- Supports the outer tip of a robot's thin plastic corner cover when someone leans on it: 500 N, about 40 mm outward of the axis of a scanner that hangs below.
- Datum: scanner axis, on top of the corner's floor plate; y inward along the diagonal, x across.
- Scanner: x ±53, y -53 to 54, up to z 88.
- Cover: underside at z 113. Its two outer walls stand 56 mm from the axis, at 45° to y. From y 68 inward it dips to z 95.
- Fixing: two M6 threads under the floor plate, at x ±71, y 200.
- Keep clear: hexagon posts, 10 mm at (±87, 162) and 14 mm at (±9, 101); scanner foot, x ±40, up to y 150.
- 240 a year, dry indoors.

The load lies outward of the scanner's axis and the only fixing lies well inward of the scanner, so the part is a bridge that leans out over the scanner. Folded 3 mm 5052 sheet does this in one piece: a top under the cover, two upright legs beside the scanner, and two feet.

- The legs stand 120 mm apart outside, 4 mm clear of the scanner on each side. On edge they are about 50 mm deep where they leave the feet, so they hardly bend.
- The top ends in a pointed tongue that follows the cover's corner. At its root, 500 N × 24 mm / 162 mm³ = 74 N/mm², well under half of this alloy's yield.
- The feet end at x ±80, just short of the posts. They run from y 115 to 212, which gives the screws 85 mm of lever against tipping.
- The back edge stops at y 63, before the cover dips.

CAD program (build123d, mm):

```python
"""Cover carrier. Its top lies under the cover's corner, its legs pass the scanner, and its feet are screwed down through the floor plate.

x and y count from the scanner's axis; the top of the floor plate is at z = 184.
"""

from build123d import *

def grid(us, vs):
    return [(u, v) for u in us for v in vs]


SLOT_HI = 181
TOP = 300
SHELL = 3
CORNER_PLATE_T, COVER_POST_L = 3, 95
PLATE_TOP = SLOT_HI + CORNER_PLATE_T
RECESS = PLATE_TOP + COVER_POST_L + SHELL  # the corner covers dip under the deck to this height
CARRIER_T, CARRIER_HALF, CARRIER_FOOT_X, CARRIER_TIP, CARRIER_TOP, CARRIER_FOOT = 3, 60, 80, -70, (-16, 63), (115, 212)
CARRIER_SCREWS = grid((-71, 71), (200,))
CLEAR = {3: 3.4, 4: 4.5, 5: 5.5, 6: 6.6, 8: 9, 10: 11}  # ISO 273


def level(z):
    return Plane.XY.offset(z)


def facing(y):
    """The plane at that y, with x and z as its axes; its normal is -y."""
    return Plane.XZ.offset(-y)


def outline(points, plane=Plane.XY, inset=0):
    """A sketch through corners (u, v), or (u, v, radius) where they are rounded."""
    corners = [p[:2] for p in points]
    if sum(a[0] * b[1] - a[1] * b[0] for a, b in zip(corners, corners[1:] + corners[:1])) < 0:
        corners.reverse()
    with BuildSketch(plane) as sketch:
        Polygon(*corners, align=None)
        for u, v, radius in (p for p in points if len(p) == 3):
            fillet(sketch.vertices().sort_by_distance((u, v, 0))[0], radius)
        if inset:
            offset(amount=-inset, kind=Kind.INTERSECTION)
    return sketch.sketch


def discs(plane, spots, d):
    with BuildSketch(plane) as sketch:
        with Locations(*spots):
            Circle(d / 2)
    return sketch.sketch


def pierce(sketch, reach=12):
    """Cuts the sketch through the wall that it lies on."""
    extrude(sketch, amount=reach, both=True, mode=Mode.SUBTRACT)


def folded(path, thickness, radius, plane):
    """The section of a sheet folded at right angles; the sheet lies to the left of path."""
    ways = [Vector(b[0] - a[0], b[1] - a[1]).normalized() for a, b in zip(path, path[1:])]
    left = [Vector(-w.Y, w.X) * thickness for w in ways]
    shifts = [left[0], *(a + b for a, b in zip(left, left[1:])), left[-1]]
    inside = [(u + s.X, v + s.Y) for (u, v), s in zip(path, shifts)]
    outer = [a.cross(b).Z > 0 for a, b in zip(ways, ways[1:])]
    near = [(*p, radius + thickness * out) for p, out in zip(path[1:-1], outer)]
    far = [(*p, radius + thickness * (not out)) for p, out in zip(inside[1:-1], outer)]
    return outline([path[0], *near, path[-1], inside[-1], *far[::-1], inside[0]], plane)


(front, back), (toe, heel), top, foot = CARRIER_TOP, CARRIER_FOOT, TOP - SHELL, PLATE_TOP + CARRIER_T
half, flat = [(CARRIER_FOOT_X, foot), (CARRIER_HALF, foot), (CARRIER_HALF, top)], CARRIER_HALF - 2 * CARRIER_T
with BuildPart() as part:
    extrude(folded(half + [(-u, v) for u, v in half[::-1]], CARRIER_T, CARRIER_T, facing(heel)), amount=heel - front)
    extrude(outline([(front, top), (back, top), (back, RECESS - 10, 8), (heel, foot + 20, 5), (heel, PLATE_TOP), (toe, PLATE_TOP), (toe, foot + 12, 8), (front, top - 40, 8)], Plane.YZ),
            amount=CARRIER_FOOT_X, both=True, mode=Mode.INTERSECT)
    extrude(outline([(-flat, front), (0, CARRIER_TIP, 10), (flat, front)], level(top)), amount=-CARRIER_T)
    pierce(discs(level(foot), CARRIER_SCREWS, CLEAR[6]), CARRIER_T)

result = part.part
```
